Light rail runs along concrete kerbs 300 mm wide, held by pairs of clips every 1,200 mm. At each pair I want a seat cast in flush with the kerb's top, so that the clips and rail foot don't grind the concrete. It also has to keep the two M16 anchor sockets at their spacing while the concrete sets.

From the rail's centreline: the foot is 94 mm wide, the sockets are 80 mm to each side, and the clips reach out to 112 mm and are 80 mm long along the rail. A wheel puts 35 kN on the rail; the anchors take side loads. At one place on each rail the foot is welded to the seat. The kerb's edges have 8 mm chamfers. That makes 552 a year, outdoors-wet all their life.

A flat plate is enough, since concrete supports it everywhere. It is 258 mm across the kerb, which carries the clips with 17 mm to spare at each end and leaves 21 mm of concrete beside it, clear of the chamfers. Along the rail it is 108 mm, 14 mm past the clips each way.

With a full wheel load over it, the rail foot presses on 94 x 108 mm: 3.4 MPa, which ordinary concrete bears easily.

Two 18 mm holes, 160 mm apart, pass the M16 anchors and set the sockets' spacing. The material is S235, because the rail is welded to some of the plates. At 552 a year, laser-cutting from 6 mm sheet gives outline, holes and 4 mm corners in one step.

The part in build123d (millimetres):

```python
"""Sole plate."""

from functools import cache
from build123d import *

CLEAR = {4: 4.5, 6: 6.6, 8: 9, 10: 11, 12: 14, 14: 16, 16: 18, 20: 22}
CLIP_BOLT = 80
SOLE, SOLE_T = (260, 110), 6  # cast in flush, each with its pair of sockets
PLANES = {"X": Plane.YZ, "Y": Plane.ZX, "Z": Plane.XY}
CUT = Mode.SUBTRACT


def both(half):
    return (-half, half)


def block(x, y, z, r=0, axis="Z", mode=Mode.ADD):
    """A block between limits, its edges along the axis rounded by r."""
    u, v, w = {"X": (y, z, x), "Y": (z, x, y), "Z": (x, y, z)}[axis]
    with BuildSketch(PLANES[axis].offset(w[0]), mode=Mode.PRIVATE) as outline:
        with Locations((sum(u) / 2, sum(v) / 2)):
            RectangleRounded(u[1] - u[0], v[1] - v[0], r) if r else Rectangle(u[1] - u[0], v[1] - v[0])
    extrude(outline.sketch, w[1] - w[0], mode=mode)


def boss(d, axis, start, end, at=((0, 0),), mode=Mode.ADD):
    """Cylinders along an axis; at is on the next two axes (X: y, z; Y: z, x; Z: x, y)."""
    with BuildSketch(PLANES[axis].offset(start), mode=Mode.PRIVATE) as outline:
        with Locations(*at):
            Circle(d / 2)
    extrude(outline.sketch, end - start, mode=mode)


def holes(d, axis, start, end, at=((0, 0),)):
    boss(d, axis, start, end, at, CUT)


@cache
def make_sole_plate():
    with BuildPart() as p:
        block(both(SOLE[0] / 2 - 1), both(SOLE[1] / 2 - 1), (-SOLE_T, 0), 4)
        holes(CLEAR[16], "Z", -SOLE_T, 0, [(x, 0) for x in both(CLIP_BOLT)])
    return p.part


result = make_sole_plate()
```
